The display bodies under our target aeroplane end in a straight round tail, 30 mm in diameter and 220 mm long, of 1 mm steel. Four tail fins stand on it crosswise, with their rear edges level with the tail's end. They are only for looks, but must stay on in flight.

Design one fin to serve in all four places. It should reach 60 to 80 mm out from the tail's surface. At 100 m/s and a few degrees of sideslip, air pushes on it from the side with about 11 N. People will handle the bodies, so mind the corners. Everything is painted black once assembled. With eight on each aeroplane, we need 12,000 a year.

A flat sheet fits all four places, so there is one part and no handing. It stands 72 mm out, and the blade is 85 mm long.

The tail it is welded to is only 1 mm thick. I therefore carry the root 45 mm further forward as a low tongue, 12 to 16 mm high. The weld line becomes 130 mm long, and the side load doesn't end at the blade's front corner. 11 N at half the span bends that root with 0.4 N m, which is about 8 MPa in 1.5 mm sheet.

The blade's outer corners have a 4 mm radius for the hands, and the inner corner at the tongue has 6 mm. At 12,000 a year a flat outline still nests well on a laser. DC01 is the usual sheet for welding and paint.

CAD program (CadQuery, mm):

```python
"""Ornament fin."""

import cadquery as cq

FRAME = 1.5
ORNAMENT_FIN = (85, 72)

chord, span = ORNAMENT_FIN
fin = (
    cq.Workplane("XY")
    .polyline([(0, 0), (0, -chord - 45), (12, -chord - 45), (16, -chord), (span, -chord), (span, 0)])
    .close()
    .extrude(FRAME / 2, both=True)
)
fin = fin.edges("|Z").edges(cq.selectors.NearestToPointSelector((12, -chord - 45, 0))).fillet(3)
fin = fin.edges("|Z").edges(cq.selectors.NearestToPointSelector((16, -chord, 0))).fillet(6)
fin = fin.edges("|Z").edges(">X").fillet(4)

result = fin
```
